A signal disc carrying 60 V sits in the back of a turning aluminium table. This part keeps its solder side away from the metal.

- The table's seat is a flat ring from 31.6 to 45.8 mm diameter; the hard coat may make the inner rim slightly larger.
- The disc is 45.5 mm outside with a 31.85 mm bore. It must stand 1 mm above the seat, so that the brushes press correctly.
- A socket 6.4 mm wide is soldered under the disc at radius 19.3 mm and drops into a well in the table.
- Glue bonds both faces. Speed is 600 rpm.
- One per module, 400 a year.

PET sheet insulates 60 V many times over at 1 mm, and it comes in that thickness, so the height of the disc needs no machining. A laser cuts the outline, and no tool is needed.

The outside matches the disc at 45.5 mm, which leaves 0.15 mm a side in the seat. The bore is 32.05 mm, 0.2 mm wider than the disc's, so the disc centres on the table's rim and the insulator never does.

A gap 6.8 mm wide goes right through the ring and makes it a C. The socket passes with 0.2 mm on each side. A closed hole would leave only a thread of plastic inside the socket: it reaches in to radius 16.1 mm, and the bore is at 16.03 mm.

CAD program (build123d, mm):

```python
"""Disc insulator."""

import functools
from build123d import *

WAY_ANGLE = 137
WAY_R = 19.3
WAY_D = 6.6
LINK_PLAY = 0.2
DISC_D = 45.5
DISC_BORE = 31.85
INSULATOR_T = 1


@functools.cache
def make_disc_insulator():
    with BuildPart() as insulator:
        with BuildSketch():
            Circle(DISC_D / 2)
            Circle(DISC_BORE / 2 + 0.1, mode=Mode.SUBTRACT)
            with Locations(Rot(0, 0, WAY_ANGLE) * Pos(WAY_R, 0)):
                Rectangle(2 * WAY_D, WAY_D + LINK_PLAY, mode=Mode.SUBTRACT)
        extrude(amount=INSULATOR_T)
    return insulator.part


result = make_disc_insulator()
```
